The front end of a horizontal lead screw needs a support. The screw's rear bearings take all its thrust; here it must be free to grow lengthwise.

Datum: base plate top, middle plane, and the post's rear face, which looks at the carriage.

- Screw: axis 55.3 up, journal 8, in a 608 ball bearing (8 x 22 x 7, inner ring 12.5 across).
- Base plate: two M5 screws from below at x ±9, and 4 mm dowels at x ±19, 6 proud. All lie 6.35 in front of the rear face.
- Rubber buffer on the rear face, 31.8 up: M4 stud, 8 long. If the controls fail, the carriage presses on it with up to 400 N.
- The deck strip's tab lies on the rear face, with M4 screws at x ±10, 86.3 up.
- The front cover's deck passes 97.8 up.

Indoor air, 15 to 30 °C. 50 a year.

Bearing, buffer and deck strip all belong on the same rear face, so one upright block holds the three. It is milled from 12.7 plate in 6061-T6, 48 wide and 95.3 high, which ends 2.5 under the deck.

The bearing is pressed into a 21.99 seat, 7 deep, and the 8 mm journal can slide in its inner ring. An 18 bore goes on through the remaining 5.7. Its shoulder holds only the outer ring and stays clear of the turning one.

The buffer sets the load on the foot. The post would tip about its front edge, 6.35 from the screws: 400 x 31.8 / 6.35 = 2,000 N, or 1,000 on each M5. Their threads are 11 deep.

Two 4.03 holes slide onto the dowels, which keep the bearing in line with the rear ones. They are 8 deep, so the pins don't touch bottom. The M4 threads for buffer and strip go right through.

CAD program (CadQuery, mm):

```python
"""Front post."""

from math import radians, tan

import cadquery as cq

SIDES = (-1, 1)
PLATE_10 = 9.53
PLATE_13 = 12.7
GRIP = 0.01
SEAT_LEAD = 0.5  # the chamfer at seats and shaft ends
DOWEL, DOWEL_L = 4, 12  # ISO 2338; half is pressed into the plate, half slides into what it locates
DOWEL_FREE = DOWEL + 0.03
PITCH = {3: 0.5, 4: 0.7, 5: 0.8, 8: 1, 10: 1.5}  # M8 is fine
FOOT_H = 14
BED = FOOT_H + PLATE_13
STRIP_SCREW_X = 10
STRIP_SCREW_Z = 113
RAIL_SEAT = 1
RAIL_Z = BED - RAIL_SEAT
BLOCK_H = 28
CARRIAGE_Z = RAIL_Z + BLOCK_H
SCREW_Z = 82
BUFFER_Z = CARRIAGE_Z + PLATE_10 / 2
POST_W = 48
FRONT_POST_TOP = 122
POST_SCREW_X = 9
POST_DOWEL_X = 19
POST_BORE = 18
B608 = (8, 22, 7, 12.5)


def drilled(d, depth, x):
    """A blind hole up from the foot of the post, ending in the drill's cone."""
    return (
        cq.Workplane("XZ")
        .polyline([(0, 0), (d / 2, 0), (d / 2, depth), (0, depth + d / 2 / tan(radians(59)))])
        .close()
        .revolve(360, (0, 0), (0, 1))
        .translate((x, -PLATE_13 / 2, 0))
    )


# Carries the floating bearing
height = FRONT_POST_TOP - BED
front_post = (
    cq.Workplane("XZ")
    .moveTo(0, height / 2)
    .rect(POST_W, height)
    .extrude(PLATE_13)
    .moveTo(0, SCREW_Z - BED)
    .circle(POST_BORE / 2)
    .cutThruAll()
    .pushPoints(
        [(0, BUFFER_Z - BED)] + [(s * STRIP_SCREW_X, STRIP_SCREW_Z - BED) for s in SIDES]
    )
    .circle(4 / 2)
    .cutThruAll()
    .moveTo(0, SCREW_Z - BED)
    .circle((B608[1] - GRIP) / 2)
    .cutBlind(B608[2])
)

# The bearing seat's lead-in
front_post = front_post.faces(">Y").edges(cq.selectors.RadiusNthSelector(-1)).chamfer(SEAT_LEAD)

# Blind threads and reamed dowel holes in the foot; the tap drill goes three pitches deeper
for s in SIDES:
    front_post = (
        front_post.cut(drilled(5 - PITCH[5], 11 + 3 * PITCH[5], s * POST_SCREW_X))
        .cut(
            cq.Workplane("XY", origin=(s * POST_SCREW_X, -PLATE_13 / 2, 0))
            .circle(5 / 2)
            .extrude(11)
        )
        .cut(drilled(DOWEL_FREE, DOWEL_L / 2 + 2, s * POST_DOWEL_X))
    )

result = front_post
```
